To set a robot joint to zero, a fitter turns it until two marks, one on each side of the joint, stand in line to within 0.5 mm by eye; this part is one such mark, and each robot needs six, so 3,000 a year. It sits on a flat seat, at the smallest 32 × 20 mm or 36 mm round, with two M4 threads 18 mm apart on a line at least 8 mm from the edge where the marks meet. The mark must be adjustable by a fraction of a millimetre at calibration, and stay sharp and legible for years among dust, oil and cleaning.

A mark that can't wear off is best cut right through, so the plate has a V notch in its edge. The notch is about 4 mm wide at the edge and 5 mm deep, and its point gives the eye a clear place to read.

The plate is 30 × 16 mm, so on a seat whose screws are 8 mm from the edge, the notched side comes flush with that edge, as near to its partner as the seat allows. On the axis that turns the whole robot, that still leaves 84 mm of height between the two marks. A lean of 0.34° makes 0.5 mm there, which is too little to trust to the bare eye. So the fitter stands a small square on the lower seat, in front of the plate, and reads both notches against its blade. The same is done at calibration, so that a tilt of the seat cancels out. The notch lies midway between the screws, where the heads don't hide it.

The holes are 4.5 mm for M4, which gives 0.25 mm of shift each way for the final setting.

Stainless 304 needs no paint, which would blunt the notch and fill it. At 1.52 mm it stays flat under two screws. Laser cutting makes outline, holes and notch in one pass, and tumbling removes the burr. A stamping die would be one more cost for a piece this simple.

The model, in OpenSCAD:

```openscad
// Sync plate.

$fn = 96;

clear_4 = 4.5;  // clearance hole for M4
sync_plate = [30, 16, 1.52];
sync_holes = [-9, 9];

long = sync_plate[0];
wide = sync_plate[1];
thick = sync_plate[2];
corner_radius = 2;
window = [[0, 3], [2.5, 9], [-2.5, 9]];

module oblong(size, radius) {
    offset(r = radius)
        square([size[0] - 2 * radius, size[1] - 2 * radius], center = true);
}

// A piece cut from sheet, on z = 0.
linear_extrude(height = thick)
    difference() {
        oblong([long, wide], corner_radius);
        polygon(window);
        for (u = sync_holes)
            translate([u, 0])
                circle(d = clear_4);
    }
```
